We hang a single-cylinder petrol engine on four rubber isolators at the front of an unmanned aircraft. Design the piece between them.

Everything is centred on the crankshaft's axis. The isolators sit at the corners of a 150 mm square; each has a 16 mm round neck, 8 mm long, that enters your piece and a 30 mm rubber face that bears on it. On the engine's side a 30 mm rubber cushion, held by the isolator's bolt, bears on your piece round each neck and takes the pull. The engine stands off this same side on four 16 mm posts with M6 bolts, on a 104 mm square. Both squares are upright. Other units begin 100 mm to the left of the axis and 100 mm below it. The throttle servo begins 74 mm to the right, and reaches from 2 mm below the axis to 36 mm above it.

Engine and propeller weigh 12 kg, with their centre of mass 160 mm ahead of the isolators' faces. The worst case is 3.8 g, with constant shaking on top. The bay is warm and oily. Quantity: 40 a year.

At 3.8 g the engine weighs 450 N and tips the plate with 450 x 0.16 = 72 N m. Each isolator then pushes or pulls with 72 / (2 x 0.15) = 240 N.

Post and isolator lie on the same diagonal, 32.5 mm apart, so the load runs only along the diagonals. I make the plate a cross with arms 32 mm wide, just enough to back the 30 mm rubber. At a post's hole, 25.4 mm of width remain; in 8 mm plate, as thick as the necks are long, the bending stress is 240 x 32.5 / 271 = 29 MPa. This low level leaves room for the engine's shaking.

A ring, 112 mm outside and 72 mm inside, joins the arms, with 12 mm radii where they meet. The outline is laser-cut from 6061 plate, with 16.2 mm holes for the necks. The 6.6 mm bolt holes are drilled in a jig, then the plate is tumbled and anodised.

The model, in CadQuery:

```python
"""Engine mount."""

import math
import cadquery as cq

ISOLATOR_PITCH = 150
MOUNT = 8
LUG_PITCH = 104
ISOLATOR_NECK = (16, 12)

CLEAR = {3: 3.4, 4: 4.5, 5: 5.5, 6: 6.6, 8: 9, 10: 11}


def make_engine_mount():
    half = ISOLATOR_PITCH / 2
    mount = cq.Workplane("XY").circle(56).extrude(MOUNT)
    for turn in (45, -45):
        arm = cq.Workplane("XY").slot2D(2 * math.hypot(half, half) + 32, 32, turn).extrude(MOUNT)
        mount = mount.union(arm)
    mount = (
        mount.edges("|Z")
        .filter(
            lambda e: abs(math.hypot(e.Center().x, e.Center().y) - 56) < 0.01
            and abs(e.Center().x * e.Center().y) > 1
        )
        .fillet(12)
    )
    return (
        mount.faces(">Z")
        .workplane(origin=(0, 0, 0))
        .hole(2 * 36)
        .faces(">Z")
        .workplane(origin=(0, 0, 0))
        .rarray(ISOLATOR_PITCH, ISOLATOR_PITCH, 2, 2)
        .hole(ISOLATOR_NECK[0] + 0.2)
        .faces(">Z")
        .workplane(origin=(0, 0, 0))
        .rarray(LUG_PITCH, LUG_PITCH, 2, 2)
        .hole(CLEAR[6])
    )


result = make_engine_mount()
```
